- Inside a robot's head, this part carries the stereo camera and both halves of the shell on the nodding bracket.
- Datum: the bracket's top face, z = 0; x = 0 at the head's middle, y = 0 at the neck's axis, y rearward.
- Bracket: top face from x = 17 to 23 and y = −25 to 25, with M3 threads at x = 20, y = ±20.
- Camera: its foot stands at z = 6, with M3 threads at x = ±22, y = −72, screwed from below.
- Chin shell: posts end at z = 0, at x = ±56, y = −62. 2.9 mm tapping screws come from above.
- Helmet: bosses bear at y = 70, x = ±34, z = 3, with M3 × 8 screws from behind through a 3 mm floor.
- The camera's lead comes up near the neck's axis.
- Room in the shell: about 190 mm wide, y = −110 to 95, with cut corners.
- Load: about 1.5 kg of camera and shell, nodding gently.
- 5 a year.

Camera foot and bracket are 6 mm apart in height, so one flat 6 mm plate joins them. That thickness also just holds the helmet's M3 threads in its rear edge, with 1.5 mm of metal above and below. The screws enter by 5 mm.

The outline follows the fixing points. It is widest, 130 mm, at the chin's posts, and narrows to 84 mm at the helmet's bosses. The front corners are drawn in to stay inside the shell's cut corners.

A window from x = −34 to 8, 96 mm long, lets the camera's lead through. It stops short of the bracket's screws at x = 20, so the plate is whole where it is held.

The load is small, so 6061 is strong enough. The plate is milled, since its rear edge has to be drilled and tapped on a machine anyway, and then anodised.

The part in CadQuery (millimetres):

```python
"""Head deck, drawn at its height in the robot: the brief's z = 0 is z = 1436 here; x and y are the same."""

import math
import cadquery as cq

CLEARANCE = 3.4
BOSS_FLOOR = 3
SERVO_LENGTH = 40
DECK_Z, DECK_T, DECK_BACK = 1436, 6, 70
DECK_SCREWS = [(SERVO_LENGTH / 2, -20), (SERVO_LENGTH / 2, 20)]
HELMET_SCREWS = [(-34, 0), (34, 0)]
HELMET_D, HELMET_PITCH, HELMET_LENGTH = 3, 0.5, 8
CHIN_SCREWS = [(-56, -62), (56, -62)]
CAMERA_SCREWS = [(-22, -72), (22, -72)]


def paired(right):
    """An outline from its right half, listed upward."""
    return right + [(-u, v, r) for u, v, r in right[::-1]]


def contour(plane, circles):
    """The outline that runs anticlockwise round circles (u, v, r)."""
    headings = [
        math.atan2(b[1] - a[1], b[0] - a[0]) - math.asin((b[2] - a[2]) / math.dist(a[:2], b[:2]))
        for a, b in zip(circles, circles[1:] + circles[:1])
    ]

    def spot(c, heading):
        return (c[0] + c[2] * math.sin(heading), c[1] - c[2] * math.cos(heading))

    outline = plane.moveTo(*spot(circles[0], headings[-1]))
    for i, c in enumerate(circles):
        came, goes = headings[i - 1], headings[i]
        sweep = (goes - came) % math.tau
        if i:
            outline = outline.lineTo(*spot(c, came))
        outline = outline.threePointArc(spot(c, came + sweep / 2), spot(c, goes))
    return outline.close()


def make_head_deck():
    base = cq.Workplane("XY", origin=(0, 0, DECK_Z))
    deck = contour(base, paired([(42, -80, 8), (57, -62, 8), (36, DECK_BACK - 6, 6)])).extrude(DECK_T)

    pocket = (
        cq.Workplane("XY", origin=(-13, 0, DECK_Z))
        .box(42, 96, DECK_T, centered=(True, True, False))
        .edges("|Z")
        .fillet(12)
    )
    deck = deck.cut(pocket)

    # Clearance holes
    holes = base.pushPoints(DECK_SCREWS + CHIN_SCREWS + CAMERA_SCREWS).circle(CLEARANCE / 2).extrude(DECK_T)
    deck = deck.cut(holes)

    # Tapped holes that go 1 past the screws' tips, on a core hole 3 pitches deeper
    depth = HELMET_LENGTH - BOSS_FLOOR + 1
    rear = cq.Workplane("XZ", origin=(0, DECK_BACK, DECK_Z + DECK_T / 2)).pushPoints(HELMET_SCREWS)
    threads = rear.circle(HELMET_D / 2).extrude(depth)
    cores = rear.circle((HELMET_D - HELMET_PITCH) / 2).extrude(depth + 3 * HELMET_PITCH)
    return deck.cut(threads).cut(cores)


result = make_head_deck()
```
